Design the seal behind a flat side panel of an 18-sided robot base. There are 17 such panels on each robot, so 340 seals a year.

Datum: the middle of the panel. The panel is 1.5 mm aluminium sheet, 68.2 wide and 117.4 high. It is screwed to two rings, each 12 mm high, by M3 screws at (±29.5, ±53). The rings' flat facets are 68.4 mm wide and turn by 20° from one to the next. A plate above and a plate below stand 118 mm apart and overhang the facets. The panel's face is planned 0.8 mm off the rings. Between the rings, a 12 × 1 mm EPDM strip, stuck to the back of one seal, laps each of the twelve upright seams that lie clear of the three wheels. Round each wheel, the edge of a splash guard presses 0.4 mm into the backs of three seals.

Splashes come from outside, and the air is humid. Panels come off for service, and the seal should come away with its panel. It carries only the screws' squeeze.

The joint to close is not only between panel and rings, but also along all four edges of the panel. So I make the seal a little larger than its place: 68.8 × 118.4 mm, against a facet of 68.4 and a height of 118. It then presses on the neighbouring seals and on both plates. Along the upright seams that is not enough alone: the seals overlap by 0.1 to 0.4 mm, and two panels can part by 0.4 mm in their screw holes. The strips close twelve of these seams. The six at the wheels have none, and the top 23 mm of each, between guard and upper ring, rests on the edges alone. So the panels on both sides of a wheel's middle panel must be pushed against it while they are screwed down. On each plate the seal presses by only 0.2 mm, and a panel can sag by as much in its screw holes. So every panel stands on 0.3 mm shims while it is screwed down.

The material is self-adhesive sheet of soft closed-cell EPDM sponge, which stands water and outdoor air. It sticks to the panel and comes off with it. At 1 mm thick it is squeezed by a fifth to fill the planned 0.8 mm. Even if it were free to spread sideways, solid EPDM would need about 0.7 MPa for that, or 17 N per millimetre of width over both rings, and the panel would bow by about 1 mm between screws 59 mm apart. Sponge needs about 0.03 MPa, and the panel bows by 0.05 mm. Nothing stops the screws, so each gets only 0.4 of a turn (0.2 mm at a pitch of 0.5 mm) once the seal touches the ring, and threadlocker keeps it there. The strips and the guards touch the seal sooner, so the panel must first be pressed down to the rings by hand.

It is a whole sheet with no window, because the strips and the wheel guards close on it between the rings. That also gives the adhesive the full face to hold on, and leaves no narrow frame to stretch while it is being stuck down. Four 3.4 mm holes pass the M3 screws. The outline is laser-cut, so it needs no cutting die.

The model, in build123d:

```python
"""Panel gasket."""

from build123d import *

CLEAR = {2: 2.4, 3: 3.4, 4: 4.5, 5: 5.5, 6: 6.6}
FLOOR_Z, FLOOR_T = 33, 8
TOP_Z, TOP_T = 163, 4
FLOOR_TOP, TOP_UNDER = FLOOR_Z + FLOOR_T, TOP_Z - TOP_T
RIM_H = 12
PANEL_SCREW_X = 29.5
GASKET_W = 68.8
GASKET_H = 118.4
GASKET_T = 1
PANEL_Z = (FLOOR_TOP + TOP_UNDER) / 2
PANEL_SCREW_Y = TOP_UNDER - RIM_H / 2 - PANEL_Z


def corners(x, y, middle=0):
    return [(i * x, middle + j * y) for j in (-1, 1) for i in (-1, 1)]


CUT = Mode.SUBTRACT


def rod(d, z0, z1, mode=Mode.ADD):
    with Locations((0, 0, (z0 + z1) / 2)):
        Cylinder(d / 2, abs(z1 - z0), mode=mode)


def slab(w, h, z0, z1, mode=Mode.ADD):
    with Locations((0, 0, (z0 + z1) / 2)):
        Box(w, h, abs(z1 - z0), mode=mode)


def holes(places, d, z0, z1):
    with Locations(*places):
        rod(d, z0, z1, CUT)


with BuildPart() as gasket:
    slab(GASKET_W, GASKET_H, 0, GASKET_T)
    holes(corners(PANEL_SCREW_X, PANEL_SCREW_Y), CLEAR[3], 0, GASKET_T)

result = gasket.part
```
